A toy robot's two legs swing ±12° on passive hips. Each hip needs a spring that brings its leg back to the middle from either side. Wanted from each: at least 40 N mm at the middle, and 100 to 150 N mm at 12°. It works once or twice a second during play, indoors.

Measure from the hip axis. The spring sits round a fixed 8.5 mm arbor, between a web and the lever's plate, 12 mm apart. Two fixed pegs stand 16 mm above the axis and two on the swinging lever 9 mm above it. All are 4 mm thick and 8.05 mm to either side, and each pair spans nearly the whole gap. Stay below 19 mm above the axis. We use 200,000 a year.

One spring has to work both ways, so it is a torsion spring with two parallel legs that press outward on the pegs. Whichever way the lever turns, its peg pushes one leg inward while a fixed peg holds the other, and the coil winds tighter.

The wire is 1.3 mm stainless spring steel, coiled 2.5 turns at a mean diameter of 10.8 mm. That gives about 5 N mm per degree. Wound so that the legs must be closed by 11° to fit, it gives 55 N mm at the middle and 115 N mm at 12°. Bending stress is then 32 x 115 / (π x 1.3³) = 530 MPa, low for this wire.

The inside is 9.5 mm across, so the coil stays free of the 8.5 mm arbor as it tightens. The half turn puts the legs on opposite sides. They are 18 mm long and reach 2 mm past the centres of the upper pegs.

The model, in CadQuery:

```python
"""Centring spring, drawn as fitted: Z is the hip axis, and -Y points up. Before fitting, its legs spread apart by 11 degrees."""

import cadquery as cq

COIL_WIRE = 1.3
COIL_R = 5.4
COIL_TURNS = 2.5
COIL_PITCH = 1.5
COIL_LEG = 18


def coil_path():
    """The centring spring's wire from tip to tip: a leg, the coil about Z, and a leg. The legs point toward -Y."""
    turns = cq.Wire.makeHelix(COIL_PITCH, COIL_PITCH * COIL_TURNS, COIL_R).Edges()[0]
    start, end = turns.startPoint(), turns.endPoint()
    leg = cq.Vector(0, COIL_LEG, 0)
    return cq.Wire.assembleEdges(
        [
            cq.Edge.makeLine(start - leg, start),
            turns,
            cq.Edge.makeLine(end, end - leg),
        ]
    )


spring = (
    cq.Workplane("ZX", origin=(COIL_R, -COIL_LEG, 0))
    .circle(COIL_WIRE / 2)
    .sweep(coil_path(), transition="transformed")
)

result = spring
```
